- Seals a flat aluminium plate, which carries air ports and a socket, to the top of a robot's cast forearm. IP67, with coolant and oil mist.
- Datum: the centre of the opening, which is 88 x 38 mm with 5 mm corners.
- The plate is 116 x 54 mm with 5 mm corners. Its machined seat in the casting is 0.5 mm larger all round.
- Four M4 screws at ±52 and ±21 mm pull the plate down. Fitters tighten them fully, so the seal's squeeze must not depend on their torque. Thread lock seals their threads, which run through into the forearm.
- The plate comes off for service, and the seal should come away clean.
- 4,000 a year.

Liquid gasket would have to be scraped off at each service, so I use a loose sheet of closed-cell foam, which seals at a light load. The oil mist reaches the gasket's outer edge, where EPDM would swell and soften. The foam is therefore nitrile (NBR/PVC), 1.5 mm thick, which resists oil.

Foam under a fully tightened screw would be crushed flat. I therefore make the screw holes 8 mm instead of 4.5 mm, so that each takes a steel shim ring, 1 mm thick. The rings carry the screw force, and foam of 1.5 mm is always squeezed by a third. They lie captive in the holes while the plate goes on.

The outside matches the plate and the inside the opening, which leaves 8 mm of foam along the sides and 14 mm at the ends. Round each ring at least 2 mm remains to the outer edge and nearly 6 mm to the opening. A steel-rule die cuts it in one stroke.

The part in FreeCAD (millimetres):

```python
"""Port gasket. The centre of the opening lies at x = -164, y = 0, and the face on the casting at z = 0."""

import FreeCAD as App
import Part
from FreeCAD import Vector

FOAM = 1.5  # closed-cell nitrile (NBR/PVC), for the oil mist


def four(u, v, at=(0, 0)):
    return [(at[0] + a * u, at[1] + b * v) for a, b in ((1, 1), (-1, 1), (-1, -1), (1, -1))]


def oblong(u0, u1, v0, v1, r):
    """A rounded rectangle, as thick as the foam."""
    block = Part.makeBox(u1 - u0, v1 - v0, FOAM, Vector(u0, v0, 0))
    upright = [e for e in block.Edges if abs(e.CenterOfMass.z - FOAM / 2) < 0.01]
    return block.makeFillet(r, upright)


PORT_PLATE = oblong(-222, -106, -27, 27, 5)
PORT_SCREWS = four(52, 21, (-164, 0))
PORT_WINDOW = oblong(-208, -120, -19, 19, 5)


def round_holes(diameter, places):
    return [Part.makeCylinder(diameter / 2, FOAM, Vector(*at, 0)) for at in places]


SHIM_D = 8
PORT_GASKET = PORT_PLATE.cut([PORT_WINDOW, *round_holes(SHIM_D, PORT_SCREWS)])

result = PORT_GASKET
Part.show(result)
```
